We need the axle on which a prosthetic knee hinges. Measure x from its middle. The frame holds it in two 12 mm bores, from x = 32 to 46 on each side, where the bosses end. The head swings on it through 120 degrees, on two PTFE-lined bushes of 12 mm bore that reach from x = 18.35 to 30.35 on each side.

A cap closes each end. It has an M8 x 1 shank 10 mm long under a seat 14.8 mm across, and tightening it must not draw the frame's cheeks together.

At every step each bush loads the axle crosswise with 1,200 N, for 3 million steps. It gets wet, and weight on the leg matters. Make 200 a year.

Lined bushes want a hard, smooth shaft, and water rules out plain steel, so I turn it from 420 stainless, harden it and grind it to 11.98 mm, 0.02 under the bush. It is 92.2 ± 0.05 mm long and stands 0.1 mm proud of each boss, because the caps' 14.8 mm seats overlap the bosses: if it were made level with them, at 92 mm, an axle 0.1 mm under length would let the caps draw the cheeks in by 0.1 mm. I ask the frame's designer to hold 92 ± 0.1 mm across the bosses. The shortest axle is then still 0.05 mm longer than the widest frame, so the caps tighten against its ends and leave the cheeks alone.

From bush centre to boss centre is 14.65 mm, so the middle bends with 1,200 × 14.65 = 17.6 N m. A 7 mm bore leaves a section modulus of 150 mm³ and a stress of 117 MPa, which is low for this steel when hardened. The bore saves a third of the weight and is also the tapping size for M8 x 1. The threads run 12 mm deep, so the 10 mm shanks don't bottom. Chamfers of 0.5 mm lead the axle into the bushes.

The part in build123d (millimetres):

```python
"""Knee axle, with its middle at the origin. It lies along z here, which is the brief's x."""

from build123d import *

BOSS_HALF = 46
PROUD = 0.1  # beyond each boss, so that the caps seat on the axle's ends alone
AXLE_D, AXLE_BORE, AXLE_LENGTH = 12, 7, 2 * (BOSS_HALF + PROUD)  # length ± 0.05
RUN = 0.02  # what a shaft is under its bush
CAP_M = 8
AXLE_THREAD = 12
LEAD = 0.5
TOP = (Align.CENTER, Align.CENTER, Align.MAX)


def half_section(points):
    """The closed (radius, z) outline of a turned piece, on the XZ plane."""
    with BuildSketch(Plane.XZ) as outline:
        with BuildLine():
            Polyline(*points, close=True)
        make_face()
    return outline.sketch


def axle_outside():
    r, end = (AXLE_D - RUN) / 2, AXLE_LENGTH / 2
    return [(r - LEAD, -end), (r, LEAD - end), (r, end - LEAD), (r - LEAD, end)]


end = AXLE_LENGTH / 2
with BuildPart() as axle:
    revolve(half_section([(AXLE_BORE / 2, -end), *axle_outside(), (AXLE_BORE / 2, end)]), Axis.Z)
    with Locations(Plane.XY.offset(end), Plane((0, 0, -end), z_dir=(0, 0, -1))):
        Cylinder(CAP_M / 2, AXLE_THREAD, align=TOP, mode=Mode.SUBTRACT)

result = axle.part
```
